Between a drone's rubber dampers and its camera's yaw motor sits one part, 60 a year. Take the yaw axis as datum, +y toward the tail. Four dampers above, on a 36 mm square, snap into 6 mm holes in a 2 mm panel. The 28 mm motor hangs below on four M2 screws on a 14 mm square; leads go down its hollow shaft through a bush for a 10 mm hole, and its own lead leaves at x = -11. A yaw stop post, 4 mm across, stands below at y = 19.1 on an M2 screw. Two fixed 6 mm posts pass it at (±30, -3) and end in 12 mm washers 2 mm below it. These must never touch in flight, but must catch the part with about 20 N each if the dampers let go. All of it turns out through an 88 mm round well.

The plate has to float freely and still be caught. Two ears reach out to the fixed posts with 9 mm holes, which leave 1.5 mm all round a 6 mm post. The 12 mm washers are wider than the holes, so the ears land on them. A rim of 3 mm round each hole is ample for 20 N.

It is laser-cut from 2 mm 6061-T6, the thickness that the dampers' necks need. The main square is 49 mm with 6.5 mm corners, which puts 3.5 mm of metal outside the damper holes. Over the ears it is 75 mm wide, well inside the 88 mm opening.

The holes for the motor and the stop post are drilled and countersunk from above in a jig, so that no screw head stands up under the leads. A 4 mm hole at x = -11 passes the motor's own lead.

CAD program (FreeCAD, mm):

```python
"""Gimbal cradle."""

import math
import FreeCAD as App
import Part
from FreeCAD import Vector

SHEET = 2
BUSH = (10, 8, 11.5)
YAW_LIMIT = 168
YAW_MOTOR = (28, 13.5, 3, 14, 12, 8)
M2_HOLE = 2.2
M2_CSK = 3.8
STOP_D = 4
YAW_STOP_R = STOP_D / 2 / math.sin(math.radians(90 - YAW_LIMIT / 2))
DAMPER_NECK = 6
DAMPER_SQUARE = 36
YAW_LEAD_X, YAW_LEAD_HOLE = -11, 4
CATCH_POSTS = [(30, -3), (-30, -3)]
CATCH_HOLE = 9
CATCH_EAR = 15


def square(side):
    return [(sx * side / 2, sy * side / 2) for sx in (1, -1) for sy in (1, -1)]


def hole(x, y, diameter):
    return Part.makeCylinder(diameter / 2, SHEET, Vector(x, y, 0))


CRADLE_SCREWS = square(YAW_MOTOR[3]) + [(0, YAW_STOP_R)]

side = DAMPER_SQUARE + 13
plate = Part.makeBox(side, side, SHEET, Vector(-side / 2, -side / 2, 0))
plate = plate.makeFillet(6.5, [e for e in plate.Edges if abs(e.CenterOfMass.z - SHEET / 2) < 1e-6])

x, y = CATCH_POSTS[0]
r = CATCH_EAR / 2
ears = Part.Wire([
    Part.LineSegment(Vector(-x, y - r, 0), Vector(x, y - r, 0)).toShape(),
    Part.Arc(Vector(x, y - r, 0), Vector(x + r, y, 0), Vector(x, y + r, 0)).toShape(),
    Part.LineSegment(Vector(x, y + r, 0), Vector(-x, y + r, 0)).toShape(),
    Part.Arc(Vector(-x, y + r, 0), Vector(-x - r, y, 0), Vector(-x, y - r, 0)).toShape(),
])
plate = plate.fuse(Part.Face(ears).extrude(Vector(0, 0, SHEET))).removeSplitter()

holes = [hole(x, y, CATCH_HOLE) for x, y in CATCH_POSTS]
holes += [hole(x, y, DAMPER_NECK) for x, y in square(DAMPER_SQUARE)]
holes.append(hole(0, 0, BUSH[0]))
holes.append(hole(YAW_LEAD_X, 0, YAW_LEAD_HOLE))
for h in holes:
    plate = plate.cut(h)

csk_depth = (M2_CSK - M2_HOLE) / 2  # 90 degree countersink
for x, y in CRADLE_SCREWS:
    plate = plate.cut(hole(x, y, M2_HOLE))
    plate = plate.cut(Part.makeCone(M2_HOLE / 2, M2_CSK / 2, csk_depth, Vector(x, y, SHEET - csk_depth)))

result = plate
Part.show(result)
```
